Between knee and foot of a powered leg brace, a telescoping piece sets the length of the lower leg. Measure down from the knee axis, at the shortest setting. The knee block ends at 102 mm. A 15 mm square bar hangs from it to 255 mm, with M5 threads every 28 mm from 114 to 226 mm, and the piece must slide down it by three steps. From below, a 15.6 mm square post enters as far up as 345 mm, with M5 cross bolts at 371 and 394 mm; the foot block's top lies at 415 mm. A patient's full weight on one foot bends the piece with 130 N m fore and aft and 90 N m sideways. Needed: 600 a year.

Both neighbours are square, so a 20 mm square tube with 2 mm walls slides over the bar and the post and can't turn on either. It runs from 104 to 412 mm, just clear of knee block and foot block. At the longest setting it still overlaps the bar by 67 mm.

The length screws thread into the bar, so their holes pass the outer wall only and the inner wall stays whole. Holes at 114 and 142 mm serve every setting; three more continue the row. The foot's two bolts go through both walls.

Beside a length hole, fore-and-aft bending gives 130,000 / 787 = 165 MPa and sideways bending 90,000 / 643 = 140 MPa. At one corner they add up to 305 MPa, which rules out S235 and fits S355, with a modest margin.

The model, in build123d:

```python
"""Shank tube."""

from build123d import *

CLEAR = {3: 3.4, 4: 4.5, 5: 5.5, 6: 6.6, 8: 9}  # clearance holes
BOX_CORNER = 2.5
LEG_TUBE = 20
LEG_WALL = 2
SHANK_PITCH = 28
SHANK_BOLT = -58
SHANK_TUBE_Z, FOOT_BOLTS = (-104, -412), (-371, -394)
SHANK_HOLES = [SHANK_BOLT - n * SHANK_PITCH for n in range(7)]


def bore_at(point, way, d, length=60, centred=True):
    """Cuts a round hole along way, in the part being built."""
    with Locations(Plane(point, z_dir=way)):
        Cylinder(d / 2, length, align=(Align.CENTER, Align.CENTER, Align.CENTER if centred else Align.MIN), mode=Mode.SUBTRACT)


def box_tube(size, wall, corner, start, end):
    """Square tube along z."""
    with BuildPart() as tube:
        with BuildSketch(Plane.XY.offset(start)):
            RectangleRounded(size, size, corner)
            RectangleRounded(size - 2 * wall, size - 2 * wall, corner - wall, mode=Mode.SUBTRACT)
        extrude(amount=end - start)
    return tube.part


Y = (0, 1, 0)

with BuildPart() as tube:
    add(box_tube(LEG_TUBE, LEG_WALL, BOX_CORNER, *SHANK_TUBE_Z[::-1]))
    for z in SHANK_HOLES[2:]:
        bore_at((0, 0, z), Y, CLEAR[5], centred=False)
    for z in FOOT_BOLTS:
        bore_at((0, 0, z), Y, CLEAR[5])

result = tube.part
```
